A drone's folding arm is held open by a bolt that lies across its hinge and slides 10 mm along the arm. Heights are above the pivot axis, taken 12 mm inboard of it, where the bolt rests when locked.

- Fork: two cheeks, 23 mm apart and 30 mm over their outsides, with slots 5.35 mm high whose flat top is at 16.5 mm.
- Arm: two ears, 3.3 mm thick and 21.8 mm over their outsides. Their ledge is at 11.5 mm and rises 5 degrees toward the outboard side.
- A 6 mm spring pushes the bolt outboard at mid-length with 6 to 12 N, round an M3 guide screw that the bolt holds.
- A hand knob with an M4 thread 7.5 mm deep goes on each end and must not rub on the cheeks.
- A hand on the arm loads the bolt with 2.3 kN.
- Spray mist; no play allowed. 240 a year.

The bolt is a wedge. Its flat top bears in the slots and its sole, sloped 5 degrees, on the ledge. The spring drives it until all play is gone, and at so small an angle friction above 0.09 keeps it there.

It starts as a 7 mm round, 5 mm thick between the flats at its middle. Each ear loads it with 1.16 kN, 4 mm from the middle of the cheek, so it bends with 4.6 N m. The M3 cross hole for the guide screw is the weakest place, at about 260 MPa. Stainless 420, hardened to 46 HRC, has ample strength, resists wear and stands the mist.

Ends and threads are turned, the flats milled, then ground after hardening because they set the fit. The body is 30.4 mm long, so the knobs seat on its ends and stay 0.2 mm off each cheek. A 1.6 mm relief lets each M4 thread run out.

The part in FreeCAD (millimetres):

```python
"""Lock bolt. A wedge: its flat top bears in the fork's slots and its sole on the ledge of the arm's ears, each with its whole width.
Origin in the bolt's middle, 14 mm above the pivot axis; x points outboard, y up and z along the bolt."""

from math import radians, tan
import FreeCAD as App
import Part
from FreeCAD import Vector

M3 = 3
M4 = 4
LOCK_D = 7
LOCK_L = 30.4
LOCK_END = 7.5
LOCK_RELIEF = 1.6
LOCK_FLAT = 2.5
WEDGE = 5


def outline(points):
    """A closed outline through the points."""
    return Part.Face(Part.makePolygon([*points, points[0]]))


def turned(profile):
    """A body of revolution about the z axis, from (radius, height) corners."""
    section = outline([Vector(0, r, z) for r, z in profile])
    return section.revolve(Vector(0, 0, 0), Vector(0, 0, 1), 360)


def sole_z(x):
    """The lock bolt's sloping sole, from the bolt's axis."""
    return x * tan(radians(WEDGE)) - LOCK_FLAT


half, end = LOCK_L / 2, LOCK_L / 2 + LOCK_END
side = [(LOCK_D / 2, half), (1.5, half), (1.5, half + LOCK_RELIEF), (M4 / 2, half + LOCK_RELIEF), (M4 / 2, end - 0.5), (1.5, end), (0, end)]
part = turned([*side, *[(r, -z) for r, z in reversed(side)]])

wedge = outline([
    Vector(-LOCK_D, sole_z(-LOCK_D), -LOCK_L),
    Vector(LOCK_D, sole_z(LOCK_D), -LOCK_L),
    Vector(LOCK_D, LOCK_FLAT, -LOCK_L),
    Vector(-LOCK_D, LOCK_FLAT, -LOCK_L),
]).extrude(Vector(0, 0, 2 * LOCK_L))
part = part.common(wedge)

part = part.cut(Part.makeCylinder(M3 / 2, 2 * LOCK_D, Vector(-LOCK_D, 0, 0), Vector(1, 0, 0)))

result = part.removeSplitter()
Part.show(result)
```
